300 a year are needed of the piece that turns a piston's 14 mm stroke into 7 mm at each of two opposed vise jaws, pushing and pulling. Datum: centre of its head's underside; z up, x along the jaws.
- Piston face at z −22.8, with a 13.96 pilot 3 high, a 14 x 1.5 O-ring round the pilot and an M10 screw; it pulls with 13.7 kN and pushes with 15.1 kN
- Guides: a 24.00 bore 8.5 long with a stem seal; two slots 7.00 wide in walls at y ±17.5, ending at y ±27. The jaws must centre within ±0.02
- Each jaw has a T-slot leaning 26.57° from z toward the axis: floor 27 from the datum, measured square to the slope, lips' inner faces at 20.5 and their backs, toward the axis, at 13, 18 wide inside, 8.6 between lips
- Head room: 30.5 high, including the 14 mm travel
- Jaws tilt slightly under load; grease-lubricated from a cup in each slot's floor, 8 long in y and centred at z 5.2 with the jaws open

Every working face slides under load, so this is 16MnCr5, turned, milled, case-hardened and ground.

The head is a roof with two slopes. Each carries a T-shaped wing, 17.5 mm wide and 6.46 mm thick, with 0.04 mm of play in the jaw's slot. The outer face pushes the jaw and the undersides pull it. At 15.7 mm high, the head leaves 0.8 mm of its room after travel.

The wing's roots are 2.5 mm holes drilled along the slope. They round the notch and give cutter and wheel a run-out. Between them the web is 5.7 mm thick. The pulling faces fall back by 0.03 mm over 7 mm near the top, so a tilted jaw does not load their edge.

Two ears, 6.98 mm thick, guide the head, and a 23.98 mm stem guides the lower end, each with 0.02 mm of play. The M10 screw swells the stem's end, so its last 10 mm taper by 0.02 mm in diameter. A lead-in then eases it through the seal.

The part in CadQuery (millimetres):

```python
"""Wedge."""

import math
import cadquery as cq

STEM_D = 24
TRAVEL = 14  # of the piston
STROKE = 7  # of each jaw
SLOPE = math.degrees(math.atan2(STROKE, TRAVEL))  # of the wedge, from the cylinder's axis
PLAY = 0.04  # of ground slides and of pilots
GUIDE_PLAY = 0.02  # of the wedge's stem and ears, which centre the jaws; they are ground to match the body
CLEAR = 0.3  # between faces that pass without touching
LEAD_IN = 0.5  # chamfer on outer edges and where pieces go together
STEM_LEAD_L, STEM_LEAD_W = 1.7, 0.6  # the stem's lead-in, which ends narrower than its fitted ring
STEM_TAPER_L, STEM_TAPER_W = 10, 0.01  # the stem is ground back toward its end, which the piston's screw swells
G18 = 9.728  # G1/8 of ISO 228
COARSE = {4: (0.7, 3.3), 5: (0.8, 4.2), 6: (1, 5), 8: (1.25, 6.8), 10: (1.5, 8.5), G18: (0.907, 8.8)}
FLOOR_Z = 38.5
POCKET_H = 3
SPIGOT_H = 5.5
PISTON_T = 7.5
PILOT_D, PILOT_H = 14, 3  # centres it in the stem, and is the inner wall of the screw seal's groove
PISTON_M = 10
PISTON_DEPTH = 20.5
ROOF_Z = SPIGOT_H + PISTON_T + TRAVEL
SCREW_SEAT = (18, 1.15)
HEAD_D, HEAD_W, HEAD_H = 60, 17.5, 15.7
WEB_W = 8
LIP_IN, LIP_OUT, SLOT_OUT = 13, 20.5, 27
WING_LEAD_L, WING_LEAD_W = 0.8, 0.3
CROWN_H, CROWN_W = 7, 0.03  # end relief on the faces that pull, so that a tilting jaw doesn't bear on their top edges
CROWN_Z = HEAD_H - WING_LEAD_L - CROWN_H
WING_OUT, WING_IN, CORE = SLOT_OUT - PLAY / 2, LIP_OUT + PLAY / 2, LIP_IN - CLEAR
EAR_W, EAR_H, EAR_Y, EAR_ROOT_Y = 7, 11, 23.5, 16  # two ears run in ground slots in the walls, and guide the head as the bore guides the stem
NECK_R, NECK_H = 1, 0.5  # rounded undercut between stem and head
HEAD_Z = FLOOR_Z - POCKET_H + CLEAR + TRAVEL  # underside of the head, jaws open
STEM_L = HEAD_Z - ROOF_Z
ROOT_UNDERCUT = 0.15  # below the ground face
WING_ROOT_D = 2.5
WING_ROOT = WING_ROOT_D, WING_IN + ROOT_UNDERCUT - WING_ROOT_D / 2, 4.1
JAW_X = 11.5  # inner end from the axis, open
NIPPLE_Z = 16.5
FEED_D, FEED_IN_Y, FEED_OUT_Y = 1.5, 3, 6.2  # from the cup through the wing, onto both lips
SIDES = [0, 180]


def polar(radius, angle):
    return radius * math.cos(math.radians(angle)), radius * math.sin(math.radians(angle))


def on_slope(offset, z):
    """The point (x, z) at height z of the slope that lies offset from the middle of the wedge head's underside."""
    return (offset - z * math.sin(math.radians(SLOPE))) / math.cos(math.radians(SLOPE)), z


def across_slope(x, z):
    """The offset of the slope through the point (x, z), and how far up that slope the point lies."""
    return polar(math.hypot(x, z), math.degrees(math.atan2(z, x)) - SLOPE)


WEDGE_IN_JAW = (-JAW_X, HEAD_Z - FLOOR_Z)
EAR_ROOT = across_slope(EAR_W / 2, EAR_H)[0]
CUP_UP = across_slope(*on_slope(SLOT_OUT, NIPPLE_Z - WEDGE_IN_JAW[1]))[1]
FEEDS = [(cq.Vector(WING_OUT, side * FEED_IN_Y, CUP_UP), cq.Vector(WING_IN, side * FEED_OUT_Y, CUP_UP)) for side in (1, -1)]


def core_depth(d, depth, spare=3, series=COARSE):
    """Depth of the tap drill, which goes some pitches past the thread."""
    return round(depth + spare * series[d][0] + 0.05, 1)


def root_holes(root, low, high):
    """Both holes at the roots of one wing, between two heights over the wedge head's underside."""
    d, offset, y = root
    start, end = (across_slope(*on_slope(offset, z))[1] for z in (low, high))
    return (
        cq.Workplane("XY", origin=(0, 0, start))
        .pushPoints([(offset, y), (offset, -y)])
        .circle(d / 2)
        .extrude(end - start)
    )


def symmetric(side, y):
    """A prism to y both ways, from the right side of its outline."""
    points = side + [(-x, z) for x, z in reversed(side)]
    return cq.Workplane("XZ").polyline(points).close().extrude(y, both=True)


# head: a roof whose two slopes push the jaws apart
wedge = symmetric(
    [on_slope(WING_OUT, 0), on_slope(WING_OUT, HEAD_H - WING_LEAD_L), on_slope(WING_OUT - WING_LEAD_W, HEAD_H)],
    HEAD_W / 2,
).intersect(cq.Workplane("XY").circle(HEAD_D / 2).extrude(HEAD_H))

# four grooves leave a T-shaped wing on each slope, which pulls its jaw shut
grooves = (
    cq.Workplane("XZ")
    .polyline([
        on_slope(CORE, 0),
        on_slope(WING_IN, 0),
        on_slope(WING_IN, CROWN_Z),
        on_slope(WING_IN + CROWN_W, CROWN_Z + CROWN_H),
        on_slope(WING_IN + WING_LEAD_W, HEAD_H),
        on_slope(CORE, HEAD_H),
    ])
    .close()
    .extrude(HEAD_W, both=True)
    .cut(cq.Workplane("XY").box(2 * HEAD_D, WEB_W, 3 * HEAD_H))
)
for side in SIDES:
    wedge = wedge.cut(grooves.rotate((0, 0, 0), (0, 0, 1), side))

# rounded roots of the wings, and the grease ways through them
# drawn upright: x is the offset of a slope, and z runs up the slope
holes = [root_holes(WING_ROOT, -1, HEAD_H + 1)]
for start, end in FEEDS:
    feed = cq.Workplane(cq.Plane(origin=(start + end) * 0.5, normal=end - start))
    holes.append(feed.circle(FEED_D / 2).extrude((WING_OUT - WING_IN + FEED_D) / 2, both=True))
for side in SIDES:
    for hole in holes:
        wedge = wedge.cut(hole.rotate((0, 0, 0), (0, 1, 0), -SLOPE).rotate((0, 0, 0), (0, 0, 1), side))

# ears, on a root that widens downward
half = (EAR_W - GUIDE_PLAY) / 2
wedge = wedge.union(symmetric([(half - LEAD_IN, 0), (half, LEAD_IN), (half, EAR_H)], EAR_Y))
wedge = wedge.union(symmetric([on_slope(EAR_ROOT, 0), on_slope(EAR_ROOT, EAR_H)], EAR_ROOT_Y))

# stem, with a rounded undercut at the head, a slight taper at its end and a lead-in for the seal
stem = (STEM_D - GUIDE_PLAY) / 2
neck = stem - NECK_H + NECK_R
wedge = wedge.union(
    cq.Workplane("XZ")
    .lineTo(0, -STEM_L)
    .lineTo(stem - STEM_LEAD_W, -STEM_L)
    .lineTo(stem - STEM_TAPER_W, STEM_LEAD_L - STEM_L)
    .lineTo(stem, STEM_TAPER_L - STEM_L)
    .lineTo(stem, -NECK_R - math.sqrt(NECK_R**2 - (NECK_R - NECK_H) ** 2))
    .threePointArc((neck - NECK_R, -NECK_R), (neck, 0))
    .close()
    .revolve(360, (0, 0, 0), (0, 1, 0))
)
for d, depth in [
    SCREW_SEAT,
    (PILOT_D, PILOT_H + LEAD_IN),
    (PISTON_M, PISTON_DEPTH),
    (COARSE[PISTON_M][1], core_depth(PISTON_M, PISTON_DEPTH)),
]:
    wedge = wedge.cut(cq.Workplane("XY", origin=(0, 0, -STEM_L)).circle(d / 2).extrude(depth))

result = wedge
```
